Strings of solar half cells end at a bus ribbon just beyond the last cell. Nine of these conductors side by side, 18.2 mm apart, take the current from that cell's back to the ribbon.

- Datum: the cell's outer edge and its front face. The cell is 91 mm long and 0.18 mm thick; its back is positive and its front negative.
- The ribbon lies crosswise, from 10 to 18 mm beyond the edge. Its front face is level with the cell's front face, and the conductor joins it there.
- The nine share 6.65 A, collected over the whole back of the cell.
- Everything is sealed in film that melts round it: 0.45 mm lies in front of the cell's front face, and 0.66 mm behind that face.
- Service is at -40 to 85 °C for decades.
- Quantity: 27 million a year.

The conductor starts on the back of a cell and ends on the front of a ribbon, so it has to step 0.48 mm forward, centre to centre, without touching the cell's negative front.

I use soft copper wire of 0.3 mm, dipped in solder on the spool, so that each piece is only fed, cranked and cut. The diameter leaves 0.15 mm of film in front of the wire and 0.18 mm behind it. Each wire carries 6.65/9 = 0.74 A at 0.243 ohm/m. Its lap on the cell loses 0.74² x 0.243 x 0.088/3 = 3.9 mW.

The lap is 88 mm long, because current enters all along the cell. The crank runs from 0.8 to 2 mm past the cell's edge, clear of the silicon. Its two bends are 30° at a radius of 0.6 mm, twice the wire's diameter. The front leg stops 17.4 mm past the edge and covers 7.4 mm of the ribbon.

CAD program (build123d, mm):

```python
"""End plus wire.

The origin is 1.4 mm (GAP / 2) past the cell's outer edge, level with its front face; y runs toward the ribbon, z toward the back.
"""

from math import cos, radians, sin
from build123d import *

CELL_T = 0.18
GAP = 2.8
WIRE_D = 0.3
WIRE_LAP = 88
CRANK_ANGLE, CRANK_R = 30, 0.6  # from the cell's back to the ribbon's front
CRANK_SLOPE = (CELL_T + WIRE_D - 2 * CRANK_R * (1 - cos(radians(CRANK_ANGLE)))) / sin(radians(CRANK_ANGLE))
CRANK_RUN = 2 * CRANK_R * sin(radians(CRANK_ANGLE)) + CRANK_SLOPE * cos(radians(CRANK_ANGLE))
TO_CELL = GAP / 2 + WIRE_LAP
TO_END = 16
front_leg = TO_END

with BuildPart() as wire:
    with BuildLine(Plane.YZ) as path:
        back = Line((-TO_CELL, CELL_T + WIRE_D / 2), (-CRANK_RUN / 2, CELL_T + WIRE_D / 2))
        down = CenterArc(back @ 1 - (0, CRANK_R), CRANK_R, 90, -CRANK_ANGLE)
        up = CenterArc((CRANK_RUN / 2, CRANK_R - WIRE_D / 2), CRANK_R, 270 - CRANK_ANGLE, CRANK_ANGLE)
        Line(down @ 1, up @ 0)
        Line(up @ 1, (front_leg, -WIRE_D / 2))
    with BuildSketch(Plane.XZ.offset(TO_CELL)), Locations((0, CELL_T + WIRE_D / 2)):
        Circle(WIRE_D / 2)
    sweep(path=path.wire())

result = wire.part
```
